At least 0.35 litre of dry biscuits up to 20 mm, weighing 2.5 N, must wait in this container and slide down to a metering drum about (−7, 86), measured from the bottom middle of the case's back (x right, y up, z forward). It sits on a mouth at y 156, open from x −26 to 40 and z 44.5 to 72, and may reach down to y 117.5 behind it; two 2.9 mm screws fix it to a plate whose rear face is at z 42.5, at (−38, 158.2) and (35, 139), and its left wall carries a flexible strip that points at the drum's axis, 15° from upright, on two 3 mm rivets 78.5 mm from that axis at z 50.2 and 66.2. The case leaves x −67 to 44.5 (on the left only −60.7 from y 206 to 224, beside a case screw), z 6.5 to 74.5 up to y 175, and a top at y 227.6 whose bowed front comes back to z 66 there, with a hole for filling from x −34 to 34 and z 11.5 to 52; 30,000 a year, food grade.

Biscuits should slide and the wall touches food, so I choose PP, injection moulded with 2 mm walls. The inside widens to about 99 by 62 mm and holds about 0.38 litre to the rim. The sloping walls stand 35° from upright.

The left wall first follows the strip's 15° lean and flares only above y 173, so both rivets sit on a flat face. The right wall flares from y 129. The rear wall slopes down to y 117.5 and delivers over the drum.

The mould opens along the height. The two fixing gussets therefore have slots open downward instead of closed holes. Only the rivet holes cross that direction, and one slide forms them.

The upper rim lies 0.4 mm under the case's top, so few crumbs get past it. Its front falls at 60° under the bowed shell, and the corner is rounded to 4 mm, so the gap stays between 0.4 and 0.7 mm there too. A plain 45° bevel would also clear the shell, but it would leave up to 4.2 mm open over the front ends of the two side walls, and crumbs could fall into the case there.

The model, in FreeCAD:

```python
"""Hopper."""

import math
import FreeCAD as App
import Part
from FreeCAD import Vector

WIDTH, HEIGHT, DEPTH = 150, 233, 107.5
DRAFT = 2
SEAM = 10  # depth at which HOPPER_TOP is measured; the rim falls forward from there by DRAFT
WALL = 2
DRUM_AT = (-7, 86)
DRUM_Z = 44.5
SHROUD_R = 28.4
PLATE_Z = DRUM_Z - WALL
MOUTH_Y = 156
MOUTH_Z = 72
HOPPER_DRAFT, HOPPER_TOP, HOPPER_BEVEL, HOPPER_KNEE_R = 1, 227.2, 67, 12
BEVEL_SLOPE, BEVEL_R = 60, 4  # keep the rim's front 0.4 to 0.7 under the bowed shell
HOPPER_X, HOPPER_BACK, HOPPER_SILL = (-57, 41), 12, 117.5
FLARE, FLARE_Y = 35, (173, 129)  # slope of the walls, and the heights at which the left and the right one begin it
HOPPER_SCREWS, GUSSET = [(-38, 158.2), (35, 139)], 4.2
REED_LEAN = 15
RIVET_R = 78.5
RIVET_Z = (50.2, 66.2)
RIVET_HOLE = 3.1
BIG = 2.9  # screws for plastics
CLEAR = {BIG: 3.2}


def tan(angle):
    return math.tan(math.radians(angle))


REED = App.Placement(Vector(*DRUM_AT, 0), App.Rotation(Vector(0, 0, 1), REED_LEAN))
RIVETS = [(z, RIVET_R) for z in RIVET_Z]


def figure(points, radius=0, rounded=()):
    """A polygon, with the radius at those of its points that are in rounded."""
    turns = []
    for i, point in enumerate(points):
        corner = Vector(*point, 0)
        if point not in rounded:
            turns.append([corner])
            continue
        back = (Vector(*points[i - 1], 0) - corner).normalize()
        ahead = (Vector(*points[(i + 1) % len(points)], 0) - corner).normalize()
        half = back.getAngle(ahead) / 2
        reach = radius / math.tan(half)
        middle = (back + ahead).normalize() * (radius / math.sin(half) - radius)
        turns.append([corner + back * reach, corner + middle, corner + ahead * reach])
    edges = []
    for before, turn in zip(turns[-1:] + turns[:-1], turns):
        edges.append(Part.LineSegment(before[-1], turn[0]).toShape())
        if len(turn) == 3:
            edges.append(Part.Arc(*turn).toShape())
    return Part.Face(Part.Wire(edges))


def across(face, x=(-WIDTH, WIDTH)):
    """A side view, drawn in depth and height, extruded from x[0] to x[1]."""
    side = face.rotated(Vector(0, 0, 0), Vector(0, 1, 0), -90).translated(Vector(x[0], 0, 0))
    return side.extrude(Vector(x[1] - x[0], 0, 0))


def mouth(depth):
    """Height of the face on which the hopper sits."""
    return MOUTH_Y - (depth - DRUM_Z) * tan(1)


def reed_x(height):
    """Where the reed's back lies at that height."""
    return DRUM_AT[0] - (height - DRUM_AT[1]) * tan(REED_LEAN)


def hopper_view(corners, grow):
    """Runs on past both rims."""
    view = figure(corners, HOPPER_KNEE_R, [c for c in corners if HOPPER_SILL < c[1] < HEIGHT])
    return view.makeOffset2D(grow, join=2) if grow else view


def hopper_front(grow):
    low, high, lean = HOPPER_SILL - 10, HEIGHT + 5, tan(HOPPER_DRAFT)
    necks = (reed_x(FLARE_Y[0]), DRUM_AT[0] + SHROUD_R)
    feet = (reed_x(low), necks[1] - (FLARE_Y[1] - low) * lean)
    walls = []
    for side, foot, neck, start, wide in zip((-1, 1), feet, necks, FLARE_Y, HOPPER_X):
        knee = start + abs(wide - neck) / tan(FLARE)
        walls.append([(foot, low), (neck, start), (wide, knee), (wide + side * (high - knee) * lean, high)])
    return hopper_view(walls[1] + walls[0][::-1], grow)


def hopper_form(grow):
    """The funnel's inside, widened by grow."""
    low, high, lean = HOPPER_SILL - 10, HEIGHT + 5, tan(HOPPER_DRAFT)
    knee = HOPPER_SILL + (DRUM_Z - 0.8 - HOPPER_BACK) / tan(FLARE) + 1.5
    rear = [(HOPPER_BACK + (knee - low) * tan(FLARE), low), (HOPPER_BACK, knee), (HOPPER_BACK - (high - knee) * lean, high)]
    front = [(MOUTH_Z + (y - MOUTH_Y) * lean, y) for y in (low, high)]
    form = hopper_front(grow).extrude(Vector(0, 0, DEPTH))
    return form.common(across(hopper_view(front + rear[::-1], grow)))


def over_hopper():
    """Above the hopper's upper rim, which follows the case's top and its bowed front."""
    rear, knee = ((z, HOPPER_TOP - (z - SEAM) * tan(DRAFT)) for z in (-DEPTH, HOPPER_BEVEL))
    front = (DEPTH, knee[1] - (DEPTH - HOPPER_BEVEL) * tan(BEVEL_SLOPE))
    return across(figure([rear, knee, front, (DEPTH, 2 * HEIGHT), (-DEPTH, 2 * HEIGHT)], BEVEL_R, [knee]))


def under_hopper():
    """Under the hopper's lower rim, which sits on the mouth and reaches down behind it, in a notch of the plate that it is screwed to."""
    edge = DRUM_Z - 0.1
    foot = edge - (MOUTH_Y - HOPPER_SILL) * tan(0.6)
    return across(figure([(0, HOPPER_SILL), (foot, HOPPER_SILL), (edge, mouth(edge)), (WIDTH, mouth(WIDTH)), (WIDTH, 0), (0, 0)]))


def rivet_holes():
    """They are cored level through the leaning wall, and so are a little higher than wide."""
    r, rise = RIVET_HOLE / 2, WALL * tan(REED_LEAN) / 2
    holes = []
    for z, radius in RIVETS:
        spot = REED.multVec(Vector(-WALL / 2, radius, z))
        top, bottom = spot.y + rise, spot.y - rise
        a, b = Vector(spot.z + r, top, 0), Vector(spot.z - r, top, 0)
        c, d = Vector(spot.z - r, bottom, 0), Vector(spot.z + r, bottom, 0)
        slot = Part.Wire([
            Part.Arc(a, Vector(spot.z, top + r, 0), b).toShape(),
            Part.LineSegment(b, c).toShape(),
            Part.Arc(c, Vector(spot.z, bottom - r, 0), d).toShape(),
            Part.LineSegment(d, a).toShape(),
        ])
        holes.append(across(Part.Face(slot), (spot.x - 3, spot.x + 3)))
    return holes


def screw_slot(x, y):
    """Round at the top and open downwards."""
    r = CLEAR[BIG] / 2
    left, right = Vector(x - r, y, 0), Vector(x + r, y, 0)
    outline = Part.Wire([
        Part.Arc(right, Vector(x, y + r, 0), left).toShape(),
        Part.LineSegment(left, Vector(x - 1.8, y - 8, 0)).toShape(),
        Part.LineSegment(Vector(x - 1.8, y - 8, 0), Vector(x + 1.8, y - 8, 0)).toShape(),
        Part.LineSegment(Vector(x + 1.8, y - 8, 0), right).toShape(),
    ])
    return Part.Face(outline).extrude(Vector(0, 0, DEPTH))


def make_hopper():
    hopper = hopper_form(WALL)
    for x, y in HOPPER_SCREWS:  # gussets, slotted for their screws
        edge, low, high = x + math.copysign(GUSSET, x), y - GUSSET, y + 45
        under, over = ((end - y) * tan(0.5) for end in (low, high))
        gusset = across(figure([(PLATE_Z - WALL - under, low), (PLATE_Z + under, low), (PLATE_Z + over, high), (PLATE_Z - WALL - over, high)]))
        front = figure([(0, low), (edge, low), (edge + math.copysign(0.5, x), high), (0, high)])
        gusset = gusset.common(front.extrude(Vector(0, 0, DEPTH)))
        hopper = hopper.fuse(gusset.cut(screw_slot(x, y)))
    hopper = hopper.cut(hopper_form(0))
    for tool in [under_hopper(), over_hopper(), *rivet_holes()]:
        hopper = hopper.cut(tool)
    return hopper.removeSplitter()


result = make_hopper()
Part.show(result)
```
